Each digit of an exercise glove is curled and straightened by an air bellows on its back. This part ties the bellows' blind end to the cloth at the fingertip.

Datum: the cloth's surface, y toward the fingertip, z up.

- The bellows' axis is at z = 12.5. Its flat shoulder ends at y = -3. From there a 5.6 mm stub of soft TPU carries a bead 8.6 mm in diameter, from y = -1.3 to 0.7.
- Push up to 16 N, pull up to 10 N, along the axis.
- Below are two plates with split 3 mm pegs, at x = ±3, y = 0.5 and 6.5. Their heads catch at z = 2.4, spread 0.4 mm to each side and end at z = 3.8. A plate holds about 60 N.
- The bellows wears and must be changeable without tools.
- It sits on a fingertip strip 24 mm wide, so no sharp edges.

100,000 a year.

The force acts 12.5 mm above the cloth, so the part wants to tip. I make it 14 mm long, from y = -3 to 11. Under push the rear plate then holds 16 × 12.5 / 10.5 = 19 N at most, and under pull the nose plate holds 10 × 12.5 / 9.5 = 13 N. Both are well under 60 N.

The bellows' shoulder pushes on the rear wall and the bead pulls on its inside. A sideways keyhole lets the stub in. Its 4.2 mm neck squeezes the soft stub by 0.7 mm a side, which keeps it in place but lets a hand pull it out.

It is a PA6 moulding. The core forms the pocket from the open side, and slides form keyhole and peg holes. The pocket's floor lies at z = 2.4, where the pegs catch. The top is arched and the nose slopes, with 0.5 mm rounds on the nose, the rear's rim and the pocket's mouth. Left plain, the mouth's upper edge would be a wedge of about 56°. The pocket's corners are rounded too, by 0.3 mm at the rear, so that the mouth's round runs on through them; the bead still clears them by 0.1 mm. The keyhole's entry flares at 45°, which makes its ends blunt, 110° or more. Its other edges lie behind the bellows.

The model, in CadQuery:

```python
"""Tip seat. One plate holds its rear down against the push (19 N), another its nose against the pull (13 N)."""

import math

import cadquery as cq

AIR_Z = 12.5  # bellows axis over the cloth
STUB_D = 5.6
BEAD_D = 8.6
CLIP_L = 6
SOLE_T = 2.4
PEG_HOLE_D = 3.1
PEG_PITCH = 6
SEAT_W, SEAT_TOP_L, SEAT_L, SEAT_WALL = 16.5, 7, 14, 1.5
SEAT_NECK, SEAT_PLATES = 4.2, (0.5, 0.5 + PEG_PITCH)


def spun(points):
    """The solid that an outline of (radius, length) sweeps about the z axis."""
    return cq.Workplane("XZ").polyline(points).close().revolve(360, (0, 0, 0), (0, 1, 0))


def drafted(outline, length, taper):
    """The solid from an outline across x to its like at a length along x, narrowed by the taper."""
    end = outline.offset2D(-abs(length) * math.tan(math.radians(taper)), "intersection")[0]
    return cq.Workplane(obj=cq.Solid.makeLoft([outline, end.moved(cq.Location((length, 0, 0)))]))


def sole_holes(rows):
    hole = spun([(0, 0), (PEG_HOLE_D / 2 + 0.3, 0), (PEG_HOLE_D / 2, 0.5), (PEG_HOLE_D / 2, SOLE_T + 0.2), (0, SOLE_T + 0.2)]).val()
    places = [(side * PEG_PITCH / 2, y) for y in rows for side in (-1, 1)]
    return cq.Workplane("XY").pushPoints(places).eachpoint(lambda place: hole.moved(place))


def seat_pocket():
    """The room in a tip seat, open toward the little finger, where the bellows' bead slides in."""
    rear, top = -CLIP_L / 2, AIR_Z + BEAD_D / 2 + 0.3
    points = [
        (rear + SEAT_WALL + 0.1, SOLE_T),
        (rear + SEAT_L - 2, SOLE_T),
        (rear + SEAT_L - 3.7, AIR_Z - 3),
        (rear + SEAT_TOP_L - 0.4, top),
        (rear + SEAT_WALL + 0.1, top),
    ]
    outline = cq.Wire.makePolygon([cq.Vector(2.5 - SEAT_W / 2, y, z) for y, z in points], close=True)
    bend = cq.Workplane(obj=outline).vertices(">>Z[1]").vals()
    outline = outline.fillet2D(4, bend)  # the bend in the front wall
    corners = cq.Workplane(obj=outline).vertices("<Z or >Z").vals()
    outline = outline.fillet2D(0.3, corners)  # smooth all round, so that the mouth can be rounded
    return drafted(outline, SEAT_W, -0.6)


def seat_keyhole(length):
    """The slot in a tip seat's rear wall. Its neck is 0.7 a side narrower than the stub, which is squeezed through it."""
    edge = [(0, SEAT_NECK / 2), (STUB_D / 2, SEAT_NECK / 2), (SEAT_W / 2 - 1.25, STUB_D / 2 + 0.2), (SEAT_W / 2 + 1, STUB_D / 2 + 2.45)]  # flared at its entry
    return (
        cq.Workplane("XZ", origin=(0, -(CLIP_L / 2 - SEAT_WALL - 0.3), AIR_Z))
        .circle(STUB_D / 2)
        .extrude(length)
        .polyline([(x, -y) for x, y in edge] + edge[::-1])
        .close()
        .extrude(length)
    )


rear, height = -CLIP_L / 2, AIR_Z + SEAT_W / 2
side = (
    cq.Workplane("YZ")
    .moveTo(rear + SEAT_TOP_L - 0.6, height + 1)
    .lineTo(rear, height + 1)
    .lineTo(rear, 0)
    .lineTo(rear + SEAT_L, 0)
    .threePointArc((rear + SEAT_L - 2.2, height / 2), (rear + SEAT_TOP_L - 0.6, height + 1))
    .close()
    .val()
)
arch = (
    cq.Workplane("XY")
    .box(SEAT_W, 2 * SEAT_L, height, centered=(True, True, False))
    .edges("|Y and >Z")
    .fillet(SEAT_W / 2 - 0.25)
)
seat = drafted(side, SEAT_W / 2, 0.6).union(drafted(side, -SEAT_W / 2, 0.6)).intersect(arch)
seat = (
    seat.edges()
    .filter(
        lambda edge: len({v.Center().y > 0 for v in edge.Vertices()}) == 1
        and abs(edge.Center().x) > 0.1
        and edge.Center().z > 1
    )
    .fillet(0.5)  # round the nose and the rear's rim
)
seat = (
    seat.cut(seat_pocket())
    .edges(cq.selectors.NearestToPointSelector((SEAT_W / 2, 3, SOLE_T)))
    .fillet(0.5)  # from the floor's edge it runs on round the whole mouth
)
seat = seat.cut(seat_keyhole(CLIP_L)).cut(sole_holes(SEAT_PLATES))

result = seat
```
